Design the moving part of a one-way air valve for a solvent bottle. It must open downward before the bottle is 10 kPa below the room, and shut by itself against vapour of up to 0.3 bar from below.

The housing clamps it between two flat rings with a 7.6 mm bore, in a 9.4 mm socket; the gap between them is 1.12 mm, and the clamped part must also seal the housing's joint. The seat is a flat ring facing down, 3.2 mm outside and 2.3 inside, and lies 0.86 mm above the lower clamping ring. Air at 300 mL/min passes round the moving part. It can't be replaced in service, and it lives in methanol, ethanol and acetonitrile vapour at 4 to 40 °C. We use 5,000 a year.

A loose disc would fall away from a seat that faces down, so this one is hung. One piece of rubber gives a rim, a 4 mm disc and three arms between them.

The rim is 1.4 thick in a 1.12 gap: 20% squeeze, enough to seal the joint. Centred in that gap, the disc's top would stand at 1.26, but the seat is at 0.86, so the arms are bent 0.4 and press it shut. They are 0.8 square and sweep 90° each, long enough to be soft and to let the disc lie level. I estimate that it opens at 2.6 kPa, to be tested, also at 4 °C. Air passes through the 0.5 slots beside the arms.

FFKM hardly swells in these solvents; swelling would change the spring. The arms are thinner than the disc, so it is transfer moulded, not cut from sheet. The mould parts under the arms and gates at the rim's edge, away from the sealing faces.

CAD program (CadQuery, mm):

```python
"""Valve disc. A sealing disc hung in its rim by three curved arms, which let it lift and lie level on the seat."""

import math

import cadquery as cq

CHAMBER_D = 7.6
RIM_D = 9.2
DISC_D = 4
DISC_T = 1.4
ARMS, ARM_W, ARM_T, ARM_SWEEP = 3, 0.8, 0.8, 90  # the disc's springs: it opens at about 2.6 kPa

arm_r, link = (DISC_D + CHAMBER_D) / 4, (CHAMBER_D - DISC_D) / 4 + ARM_W / 4


def polar(r, angle):
    a = math.radians(angle)
    return r * math.cos(a), r * math.sin(a)


r_in, r_out = arm_r - ARM_W / 2, arm_r + ARM_W / 2
start, middle, end = 180, 180 + ARM_SWEEP / 2, 180 + ARM_SWEEP
top = cq.Workplane("XY", origin=(0, 0, DISC_T))

arm = (
    top.moveTo(*polar(r_out, start))
    .threePointArc(polar(r_out, middle), polar(r_out, end))
    .tangentArcPoint(polar(r_in, end), relative=False)
    .threePointArc(polar(r_in, middle), polar(r_in, start))
    .tangentArcPoint(polar(r_out, start), relative=False)
    .close()
    .extrude(-ARM_T)
)
inner_links = top.polarArray(arm_r - link / 2, start, 360, ARMS).rect(link, ARM_W).extrude(-ARM_T)
outer_links = top.polarArray(arm_r + link / 2, end, 360, ARMS).rect(link, ARM_W).extrude(-ARM_T)

rim = cq.Workplane("XY").circle(RIM_D / 2).circle(CHAMBER_D / 2).extrude(DISC_T)
disc = cq.Workplane("XY").circle(DISC_D / 2).extrude(DISC_T).union(rim)
for i in range(ARMS):
    disc = disc.union(arm.rotate((0, 0, 0), (0, 0, 1), i * 360 / ARMS))
disc = disc.union(inner_links).union(outer_links)

result = disc
```
